- Closes the far end of a bellows that curls and straightens a finger, and passes its force to a strip on the glove.
- Datum: the block's rear face, on the cloth; y toward the fingertip, z up.
- Bellows: soft neck, 8 mm outside, 0.5 wall, 2.8 long. It enters from the rear on an axis at z = 12 and must be airtight.
- Strip: pad with its top at z = 3.2 and a window 9.4 x 13.1 from the rear face on. Below z = 1.4 the window widens to 11.2.
- Air: +80 to -55 kPa, giving about 10 N of push and 7 N of pull along the axis.
- Room: the shortest fingertip ends at y = 22. The front shouldn't catch on sleeves.
- 100,000 a year.

A soft neck would collapse under suction if it were only glued into a hole. So it goes over a 7 mm nipple in a ring groove, 8.8 across and 2.9 deep, which holds the adhesive and supports the neck from both sides. The nipple's bore ends blind, 2 mm short of the nose.

The 10 N acts 12 mm up and tries to tip the block forward. The foot therefore fills the window's 13 mm, with a 0.8 mm barb along each side under the pad's lip.

I mould it in ABS, which is stiff and bonds well. A solid block 13 wide and 20 high would sink, so each side has a pocket 2.2 deep, leaving at least 1.8 mm beside the bore, and the foot is hollowed from the rear. With the foot's hollow only up to z = 5 and none above the neck, the ABS would be 5.5 mm thick over the bore and 4.5 under it, where about 3.5 is the limit, and the top would sink. So the rear has a second hollow above the neck, 7 wide, from z = 17.5 to 18.8 and 6 deep, and the foot's hollow rises to z = 6.4. That leaves 3 mm over the bore and 3.1 under it, with walls of 1.1 and 1.2 between the hollows and the neck's groove.

The front slopes from 13 mm long at the pad to 7.5 at the top, so a sleeve slides over it.

The model, in CadQuery:

```python
"""Tip block."""

import math
import cadquery as cq

DRAFT, PIN_DRAFT = 1, 0.6
NECK_D = 8
NECK_L = 2.8
SKIN = 0.5
SEAT_D, NIPPLE_BORE = 8.8, 5  # a neck is bonded over a nipple, in a ring groove that holds the adhesive
AXIS_Z = 12
BLOCK_W = 13
BLOCK_H = 20
BLOCK_EDGE = 2.5
TENON_W, CATCH, CATCH_H = 9.4, 0.8, 1.4  # a block's foot, with a barb on each side
FOOT_WINDOW = (6, 4.8)
TOP_WINDOW, TOP_WINDOW_Z = (7, 1.3, 6), 17.5  # the hollow above the neck: width, height and depth; its underside
TIP_L, TIP_TOP_L, TIP_POCKET = 13, 7.5, 2.2  # the depth of the pocket in each side
ROOT_WALL = 1.2
PAD_H = 3.2
REAR = cq.Plane(origin=(0, 0, 0), xDir=(-1, 0, 0), normal=(0, 1, 0))  # y is up, and extrusions run forward


def mirrored(half):
    """Points of the right half, from the bottom up, with their images on the left."""
    return half + [(-x, y) for x, y in reversed(half)]


def block_body():
    """The pad, the foot below it and the foot's barbs, all drafted toward the tip."""
    half = BLOCK_W / 2
    pad = mirrored([(half, PAD_H), (half, BLOCK_H - BLOCK_EDGE), (half - BLOCK_EDGE, BLOCK_H)])
    pad_sketch = cq.Sketch().polygon([*pad, pad[0]]).vertices("not <Y").fillet(1.5)
    tenon = mirrored([(TENON_W / 2, CATCH_H / 2), (TENON_W / 2, PAD_H + 1)])
    barbs = mirrored([(TENON_W / 2 - 0.2, 0), (TENON_W / 2 + CATCH, CATCH_H - 0.4), (TENON_W / 2 + CATCH, CATCH_H)])
    body = cq.Workplane(REAR).placeSketch(pad_sketch).extrude(TIP_L, taper=PIN_DRAFT)
    for points in (tenon, barbs):
        body = body.union(cq.Workplane(REAR).polyline(points).close().extrude(TIP_L, taper=PIN_DRAFT))
    return body


def window(wide, high, deep, z, radius):
    """A drafted core with rounded corners, from y = 0 on, with its underside at z."""
    section = cq.Sketch().rect(wide, high).vertices().fillet(radius)
    return cq.Workplane(REAR).center(0, z + high / 2).placeSketch(section).extrude(deep, taper=DRAFT)


def foot_window(depth):
    """The core that hollows a block's foot from y = 0 on."""
    return window(*FOOT_WINDOW, depth, 1.6, 0.8)


def neck_seat(depth):
    """Along y: the ring groove for a bellows' neck round a nipple with a lead-in, and the nipple's bore."""
    nipple_r, floor = NECK_D / 2 - SKIN, NECK_L + 0.1
    bore_r = NIPPLE_BORE / 2
    axis = cq.Workplane("XY", origin=(0, 0, AXIS_Z))
    groove = (
        axis.polyline([(nipple_r - 0.3, 0), (SEAT_D / 2, 0), (SEAT_D / 2 - 0.1, floor), (nipple_r, floor), (nipple_r - 0.02, 0.6)])
        .close()
        .revolve(360, (0, 0, 0), (0, 1, 0))
    )
    bore = (
        axis.polyline([(0, 0), (bore_r, 0), (bore_r - depth * math.tan(math.radians(PIN_DRAFT)), depth), (0, depth)])
        .close()
        .revolve(360, (0, 0, 0), (0, 1, 0))
    )
    return groove.union(bore)


def top_window():
    """The core that hollows the block above the neck's seat, so that the top doesn't sink."""
    wide, high, deep = TOP_WINDOW
    return window(wide, high, deep, TOP_WINDOW_Z, 0.4)


def beyond_nose(inset=0):
    """The space in front of the tip block's sloping nose."""
    plane = cq.Plane(origin=(0, TIP_L - inset, PAD_H), xDir=(1, 0, 0), normal=(0, BLOCK_H - PAD_H, TIP_L - TIP_TOP_L))
    return cq.Workplane(plane).rect(60, 60).extrude(30)


def tip_block_room():
    return neck_seat(TIP_L).union(foot_window(TIP_L - 2)).cut(beyond_nose(2))


def tip_pocket():
    """In the tip block's right side, between the neck's seat and the nose."""
    rear, low, high = NECK_L + ROOT_WALL, PAD_H + ROOT_WALL, BLOCK_H - BLOCK_EDGE - ROOT_WALL
    front = [(TIP_L - ROOT_WALL - (TIP_L - TIP_TOP_L) * (z - PAD_H) / (BLOCK_H - PAD_H), z) for z in (low, high)]
    floor = cq.Sketch().polygon([(rear, low), *front, (rear, high), (rear, low)]).vertices().fillet(0.8)
    return cq.Workplane("YZ", origin=(BLOCK_W / 2 - TIP_POCKET, 0, 0)).placeSketch(floor).extrude(TIP_POCKET, taper=-DRAFT)


pocket = tip_pocket()

result = (
    block_body()
    .cut(beyond_nose())
    .cut(tip_block_room())
    .cut(top_window())
    .cut(pocket)
    .cut(pocket.mirror("YZ"))
)
```
